The rear end of a thruster's duct lets the jet out smoothly and covers the rear bearing. It seats on a flat face, the datum (rearward positive), of a ring with a 172 mm radius bore and 224.6 mm outside radius. That ring has 16 M6 threads, 15 mm deep, on 211 mm radius; the screws are M6 × 30 cap screws, whose tips may reach 4 mm beyond the threads. Inside, a rotating bearing ring of 171.7 mm inner radius lies from -10 to -22 mm, and blade feet with a 164 mm bore begin at -21 mm. The rotor can shift 0.5 mm along the axis and 0.45 mm sideways. The duct may extend 80 mm to the rear. Stones, ropes and salt water are to be expected; 120 a year.

The flow surfaces only need to be smooth, while the seat, pilot and lip must be true. A sand casting in A356 gives the first, and milling the seat, the pilot, the lip's outside and end, and the holes gives the second. Left as cast, the lip could stray by 1 mm or more and rub on the rotating ring. Powder coating protects it. The seat and pilot are masked, because 0.06 to 0.1 mm of coat would use up the pilot's play, and are greased when the ring is fitted.

A pilot of 171.9 mm radius, 6.5 mm long, centres the ring with 0.1 mm of play. A lip goes on to -19 mm and shields the bearing from stones. It keeps 1.3 mm to the rotating ring and 2 mm to the blade feet, both more than the rotor can shift.

The throat is 167 mm in radius and widens along a 170 mm arc to about 176 mm, which slows the jet a little. Outside, a 60 mm radius draws the duct in to a tail with a 6 mm round, thick enough to cast and to take knocks. The ring ends 57 mm behind its seat.

Counterbores sink the screw heads to 11 mm above the seat, so 19 mm of screw reach past it. A small flat trims each counterbore's feather edge.

The part in build123d (millimetres):

```python
"""Outlet ring."""

from math import acos, degrees
from build123d import *

CLEARANCE = {4: 4.5, 5: 5.5, 6: 6.6, 8: 9.0}
LEAD = 0.5  # lead-in and edge chamfer
OUTER_R = 225
SEGMENT_IN_R = 172
END_R = OUTER_R - 0.2
RING_BORE_R = SEGMENT_IN_R
NOZZLE_SCREWS, NOZZLE_SCREW_R, NOZZLE_CBORE = 16, 211, 10.5
NOZZLE_SEAT = 11
NOZZLE_LAND = 1
OUTLET_LAND_Z = 29.5
THROAT_R, LIP_R, LIP_L, LIP_ROUND = 167, 170.4, 19, 1
PILOT_L, PILOT_LEAD, PILOT_FIT = 6.5, 1, 0.1
PILOT_R = RING_BORE_R - PILOT_FIT
OUTLET_FLARE_R, OUTLET_FLARE_Z = 170, -2
OUTLET_BACK_R, OUTLET_TAIL_R = 60, 6


def around(count, start=0.0):
    return [Rot(0, 0, start + k * 360 / count) for k in range(count)]


NOZZLE_HOLES = [turn * Pos(NOZZLE_SCREW_R, 0) for turn in around(NOZZLE_SCREWS)]


def lip_points():
    """From the seat's outer edge over the pilot that centres an end ring in its mounting ring, and round the lip that covers the bearing."""
    return [(END_R, 0), (PILOT_R, 0), (PILOT_R, PILOT_LEAD - PILOT_L), (PILOT_R - PILOT_LEAD, -PILOT_L), (LIP_R, -PILOT_L),
            (LIP_R, LEAD - LIP_L), (LIP_R - LEAD, -LIP_L), (THROAT_R + LIP_ROUND, -LIP_L)]


def outlet_profile():
    flare, back = Vector(THROAT_R + OUTLET_FLARE_R, OUTLET_FLARE_Z), Vector(END_R - OUTLET_BACK_R, 0)
    a, b, span = OUTLET_FLARE_R - OUTLET_TAIL_R, OUTLET_BACK_R - OUTLET_TAIL_R, flare - back
    tail = back + span.normalized().rotate(Axis.Z, degrees(acos((b**2 + span.length**2 - a**2) / (2 * b * span.length)))) * b
    inside, outside = flare + (tail - flare).normalized() * OUTLET_FLARE_R, back + (tail - back).normalized() * OUTLET_BACK_R
    with BuildSketch(mode=Mode.PRIVATE) as profile:
        with BuildLine():
            Polyline(*lip_points())
            RadiusArc(lip_points()[-1], (THROAT_R, LIP_ROUND - LIP_L), LIP_ROUND)
            Line((THROAT_R, LIP_ROUND - LIP_L), (THROAT_R, OUTLET_FLARE_Z))
            RadiusArc((THROAT_R, OUTLET_FLARE_Z), inside, OUTLET_FLARE_R)
            RadiusArc(inside, outside, OUTLET_TAIL_R)
            RadiusArc(outside, (END_R, 0), OUTLET_BACK_R)
        make_face()
    return profile.sketch


profile = outlet_profile()
land_z = OUTLET_LAND_Z

with BuildPart() as ring:
    revolve(Plane.XZ * profile, Axis.Z)
    with Locations(*[Pos(0, 0, NOZZLE_SEAT) * hole for hole in NOZZLE_HOLES]):
        Cylinder(CLEARANCE[6] / 2, 2 * NOZZLE_SEAT, mode=Mode.SUBTRACT)
        Cylinder(NOZZLE_CBORE / 2, OUTLET_BACK_R, align=(Align.CENTER, Align.CENTER, Align.MIN), mode=Mode.SUBTRACT)
    with Locations(*[hole * Pos(NOZZLE_LAND, 0, land_z) for hole in NOZZLE_HOLES]):
        Cylinder(NOZZLE_CBORE / 2, OUTLET_BACK_R, align=(Align.CENTER, Align.CENTER, Align.MIN), mode=Mode.SUBTRACT)

result = ring.part
```
